The user switches a pocket-sized drone on through its roof. This piece passes the finger's push to a switch on the board below. Heights are in mm from the roof's outer face.

- Roof: 1.0 thick, with a round hole of 5.3.
- Switch: its 2 mm plunger has its top at −3.6, moves 0.25 and needs 1.6 N. The switch's body lies below −4.0.
- The button is dropped into the upturned roof before the craft is closed, and must not come out afterwards.
- No tolerance of roof or board may hold the switch down.
- It should be found by touch, yet stand no more than 0.8 above the roof.
- 200,000 a year.

It is a small round ABS moulding that rests loosely on the switch, whose own spring returns it, so it needs no spring or fastening.

The head is 5.0 mm across, which leaves 0.15 mm all round in the hole. It stands 0.5 mm proud, so half of that remains when the switch has moved its 0.25 mm. A raised rim round a 0.15 mm deep dish tells the finger where it is.

A 6.8 mm flange, wider than the hole, keeps it in the craft. I set the flange 0.25 mm below the roof's underside: if it touched, a low roof would keep the switch pressed. Below the flange a stem about 2 mm across reaches down to the plunger. The widest edge, at the top of the flange, is the parting line, so the tool opens straight.

The model, in CadQuery:

```python
"""Power button, upright on the Z axis. The roof's outer face, from which the brief measures, lies at z = CROWN_Z."""

import cadquery as cq

WALL = 1
CROWN_Z = 8.4
BOARD_THICKNESS = 0.8
FLIGHT_Z = 2.5
FLIGHT_TOP_Z = FLIGHT_Z + BOARD_THICKNESS
BUTTON_D = 5
BUTTON_FLANGE_D = 6.8
BUTTON_PROUD = 0.5
BUTTON_FLANGE_Z = CROWN_Z - WALL - 0.25  # clear of the roof, so that no tolerance holds the switch down
SWITCH_HEIGHT = 1.5

# A half section (radius, z) standing on the upright axis.
under, top, r = BUTTON_FLANGE_Z, CROWN_Z + BUTTON_PROUD, BUTTON_D / 2
profile = [(0, top - 0.15), (r - 1, top - 0.15), (r - 0.7, top), (r - 0.03, top), (r, under), (BUTTON_FLANGE_D / 2, under), (BUTTON_FLANGE_D / 2, under - WALL)]
profile += [(1, under - WALL), (0.9, FLIGHT_TOP_Z + SWITCH_HEIGHT), (0, FLIGHT_TOP_Z + SWITCH_HEIGHT)]

button = (
    cq.Workplane("XZ")
    .polyline(profile)
    .close()
    .revolve(360, (0, 0, 0), (0, 1, 0))
    .faces(">Z")
    .edges(cq.selectors.RadiusNthSelector(-1))
    .fillet(0.3)
)

result = button
```
